Small free-running wheels carry and guide the tracks of a teaching robot. The same wheel serves on the floor run, as idler and as return roller. Distances are outward from the bearing's inboard face.

- Bearing: 626, shielded, 6 x 19 x 6 mm, on a fixed bolt.
- Inboard of it on the bolt are a spacer 10 mm across and 5 mm long, against the inner ring, and then one 12 mm across.
- Track: its centreline lies at 0.5 mm. Guide horns leave 10.9 mm between them and rise 5.3 mm above the rolling path.
- The floor-run axles are 24.5 mm above the ground, and the path is 5 mm above it.
- Highest load 78 N, when a track jams.
- The wheel must not come off if its fit on the bearing loosens.
- 30,000 a year; dry, dusty floors.

The axle's height less the path's gives a radius of 19.5 mm, so the wheel is 39 mm across. At 10 mm wide it has 0.45 mm to the horns on each side.

I make it as a solid acetal disc. Acetal is light, turns cleanly and needs no coating. The rim round the bearing is 10 mm thick, which would sink in a mould, so the wheel is turned. Tread and bearing seat are cut in one chucking and so run true to each other. A cored moulding would be cheaper at 30,000 a year, at the price of a tool and a less certain seat.

The seat is 18.9 mm for the 19 mm ring, a press fit, and 5.5 mm deep. A 13 mm relief behind it keeps the wheel off the fixed inner ring. The bore beyond is 10.6 mm: it clears the 10 mm spacer but cannot pass the 12 mm one, which holds the wheel on if the press fit lets go.

The model, in FreeCAD:

```python
"""Wheel. The outer face lies on z = 0, the wheel below it."""

import FreeCAD as App
import Part
from FreeCAD import Vector

WHEEL_D, WHEEL_W, WHEEL_EDGE = 39, 10, 0.4
WHEEL_BORE, BORE_EDGE = 10.6, 0.2  # smaller than the long spacer, which so keeps the wheel on its bearing
RELIEF_D, RELIEF_L = 13, 0.5  # clears the bearing's inner ring
BEARING_D = 19
BEARING_W = 6
BEARING_PROUD = 0.5
BEARING_PRESS = 0.1
DOWN = Vector(0, 0, -1)


def circles(shape, z):
    """The circular edges at height z, smallest first."""
    edges = [e for e in shape.Edges if isinstance(e.Curve, Part.Circle) and abs(e.CenterOfMass.z - z) < 1e-4]
    return sorted(edges, key=lambda e: e.Curve.Radius)


seat_depth = BEARING_W - BEARING_PROUD

wheel = Part.makeCylinder(WHEEL_D / 2, WHEEL_W, Vector(0, 0, 0), DOWN)
bore = Part.makeCylinder(WHEEL_BORE / 2, WHEEL_W + 2, Vector(0, 0, 1), DOWN)
seat = Part.makeCylinder((BEARING_D - BEARING_PRESS) / 2, seat_depth + 1, Vector(0, 0, 1), DOWN)  # seat for a 626 bearing
relief = Part.makeCylinder(RELIEF_D / 2, seat_depth + RELIEF_L + 1, Vector(0, 0, 1), DOWN)
wheel = wheel.cut(bore).cut(seat).cut(relief)

wheel = wheel.makeChamfer(WHEEL_EDGE, circles(wheel, 0) + circles(wheel, -WHEEL_W)[-1:])
wheel = wheel.makeChamfer(BORE_EDGE, circles(wheel, -WHEEL_W)[:1])

result = wheel
Part.show(result)
```
